This part turns the rotation of a tiny pump motor into a 1.6 mm stroke, at 4,500 rpm and with 7 N on the rod. From the motor's face, its 2 mm shaft is 5 mm long, with a flat 0.7 mm from the axis over the last 3 mm; the rod's ball bearing, 3 mm bore and 3 mm wide with an inner ring 4.3 mm across, is centred 7.5 mm out. A mounting wall ends 1.6 mm from the motor's face, screw heads leave a radius of 4 mm free round the shaft, no force may be pressed through the motor, and the yearly need is 1,000.

A stroke of 1.6 mm needs a throw of 0.8 mm. The crank pin is turned on the bar's axis, and the shaft's bore is reamed 0.8 mm off it. Brass C360 cuts cleanly at this size and takes a fine thread.

Pressing the part on would load the motor, so it slips on and an M1.6 set screw bears on the flat. The screw has to hold at most 7 N × 0.8 mm = 5.6 mN m. It sits on the thick side of the body, where it finds 2.7 mm of wall and stays below the surface. The bore is 3.2 mm deep and stops on the shaft's end, which puts the bearing in its plane.

The body is 5.8 mm across, so it sweeps a radius of 3.7 mm, inside the 4 mm available. A 4.3 mm shoulder touches only the bearing's inner ring, and the pin is a light press fit in it.

The part in build123d (millimetres):

```python
"""Eccentric.

The origin is the middle of the bearing, on the crank pin's axis; z points away from the motor.
The motor's face lies at z = -7.5, and its shaft's axis at x = -0.8.
"""

from build123d import *

THROW = 0.8
MOTOR_FACE = -7.5
SHAFT_D = 2
SHAFT_L = 5
SHAFT_FLAT = 0.7
ECCENTRIC_D = 5.8
ECCENTRIC_L = 3.8
GRUB_D = 1.6
BEARING_BORE = 3
BEARING_RACE = 4.3
BEARING_W = 3
ON_FLOOR = (Align.CENTER, Align.CENTER, Align.MIN)


def outline(points, plane=Plane.XZ):
    """A closed sketch; a point's third number is the radius of the arc that leads to it, positive clockwise."""
    with BuildSketch(plane) as sketch:
        with BuildLine():
            for a, b in zip(points, points[1:] + points[:1]):
                if len(b) > 2:
                    RadiusArc(a[:2], b[:2], b[2])
                else:
                    Line(a[:2], b[:2])
        make_face()
    return sketch.sketch


PIN_END, ECCENTRIC_FACE = BEARING_W / 2 + 0.3, -BEARING_W / 2 - 0.4
ECCENTRIC_BACK = ECCENTRIC_FACE - ECCENTRIC_L
ECCENTRIC = [(BEARING_BORE / 2 - 0.3, PIN_END), (BEARING_BORE / 2 + 0.003, PIN_END - 0.3), (BEARING_BORE / 2 + 0.003, -BEARING_W / 2), (BEARING_RACE / 2, -BEARING_W / 2),
             (BEARING_RACE / 2, ECCENTRIC_FACE), (ECCENTRIC_D / 2, ECCENTRIC_FACE), (ECCENTRIC_D / 2, ECCENTRIC_BACK)]
ECCENTRIC_BORE_DEPTH = MOTOR_FACE + SHAFT_L - ECCENTRIC_BACK
GRUB = Pos(SHAFT_FLAT - THROW, 0, ECCENTRIC_FACE - ECCENTRIC_L / 2) * Rot(0, 90, 0)  # the set screw's tip

with BuildPart() as eccentric:
    revolve(outline([(0, PIN_END), *ECCENTRIC, (0, ECCENTRIC_BACK)]), Axis.Z)
    with Locations((-THROW, 0, ECCENTRIC_BACK)):
        Hole(SHAFT_D / 2, ECCENTRIC_BORE_DEPTH)
    with Locations(GRUB * Pos(0, 0, -SHAFT_FLAT)):
        Cylinder(GRUB_D / 2, ECCENTRIC_D, align=ON_FLOOR, mode=Mode.SUBTRACT)

result = eccentric.part
```
